This gear turns the table of a small welding positioner. Its partner is an 18-tooth pinion, module 2, 20° pressure angle, on a shaft 90 mm from the spindle.

Heights count downward from the lower face of the spindle's lower bearing. The pinion's teeth run from 3 mm above that face to 17 mm below it. The gear's seat on the spindle is 64.97 mm across, with a 6 × 6 × 14 mm key centred 7.5 mm down, its top 2.5 mm above the seat. A lock nut, M65 × 2, comes up from below and must set the bearing's play through the gear. A fixed hub ends 0.5 mm above the bearing face.

The table needs 38 N m continuously and 61 N m at peak, at up to 5 rpm in both directions. The teeth are greased and covered. Make 200 a year.

Module 2 at 90 mm centres gives 90 teeth in all, so 72 are left for this gear and the ratio is 4 : 1. At 61 N m the tooth force is 61 / 0.072 = 850 N.

A width of 16 mm keeps every tooth inside the pinion's face, with 1 mm to spare below. Root stress is then about 850 / (16 × 2 × 0.43) = 62 MPa. The blank is turned from heat-treated 42CrMo4, so nothing has to be hardened, and distorted, after the teeth are hobbed.

The gear is a plain disc without a boss. It also serves as the spacer between nut and bearing, so its two faces must be parallel. The 65 mm bore slides on with 0.03 mm of play; a 6 mm keyway, broached 2.8 mm deep, carries the torque. The teeth are thinned by 0.08 mm for backlash, since the table runs both ways and must not bind.

The model, in CadQuery:

```python
"""Spindle gear. z points up from its lower face, where the nut bears; the bearing's lower face, the brief's datum, is at z = 16."""

import math
import cadquery as cq

BEARING_BORE = 65
LEAD_IN = 0.5
MODULE = 2
GEAR_TEETH = 72
BACKLASH = 0.08
GEAR_WIDTH = 16
GEAR_KEY = dict(b=6, length=14, shaft=3.5, hub=2.8)  # DIN 6885 A


def polar(r, angle):
    return cq.Vector(r * math.cos(math.radians(angle)), r * math.sin(math.radians(angle)), 0)


def gear_outline(teeth):
    """Involute teeth of 20 degrees, with a tooth on +x."""
    pitch, pressure = MODULE * teeth / 2, math.radians(20)
    base, tip, root = pitch * math.cos(pressure), pitch + MODULE, pitch - 1.25 * MODULE
    start = max(base, root + 0.3 * MODULE)

    def half_tooth(r):
        roll = math.acos(base / r)
        return math.degrees((math.pi * MODULE / 2 - BACKLASH) / (2 * pitch) + math.tan(pressure) - pressure - math.tan(roll) + roll)

    radii = [start + (tip - start) * (k / 5) ** 1.5 for k in range(6)]
    foot = half_tooth(start) + math.degrees(0.25 * MODULE / root)

    def flank_and_foot(middle, side):
        flank = cq.Edge.makeSpline([polar(r, middle + side * half_tooth(r)) for r in radii])
        fillet = cq.Edge.makeTangentArc(flank.startPoint(), flank.tangentAt(0) * -1, polar(root, middle + side * foot))
        return flank, fillet

    edges = []
    for k in range(teeth):
        middle = 360 * k / teeth
        flank, fillet = flank_and_foot(middle, -1)
        edges += [fillet, flank]
        edges.append(cq.Edge.makeThreePointArc(polar(tip, middle - half_tooth(tip)), polar(tip, middle), polar(tip, middle + half_tooth(tip))))
        flank, fillet = flank_and_foot(middle, 1)
        edges += [flank, fillet]
        edges.append(cq.Edge.makeThreePointArc(polar(root, middle + foot), polar(root, middle + 180 / teeth), polar(root, middle + 360 / teeth - foot)))
    return cq.Wire.assembleEdges(edges)


teeth = GEAR_TEETH
width = GEAR_WIDTH
bore = BEARING_BORE
key = GEAR_KEY

gear = cq.Workplane("XY").add(gear_outline(teeth)).toPending().extrude(width)

bore_cutter = (
    cq.Workplane("XZ")
    .polyline([(0, 0), (bore / 2 + LEAD_IN, 0), (bore / 2, LEAD_IN), (bore / 2, width - LEAD_IN), (bore / 2 + LEAD_IN, width), (0, width)])
    .close()
    .revolve(360, (0, 0, 0), (0, 1, 0))
)
keyway = cq.Workplane("XY").box(bore / 2 + key["hub"], key["b"], width, centered=(False, True, False))

result = gear.cut(bore_cutter).cut(keyway)
```
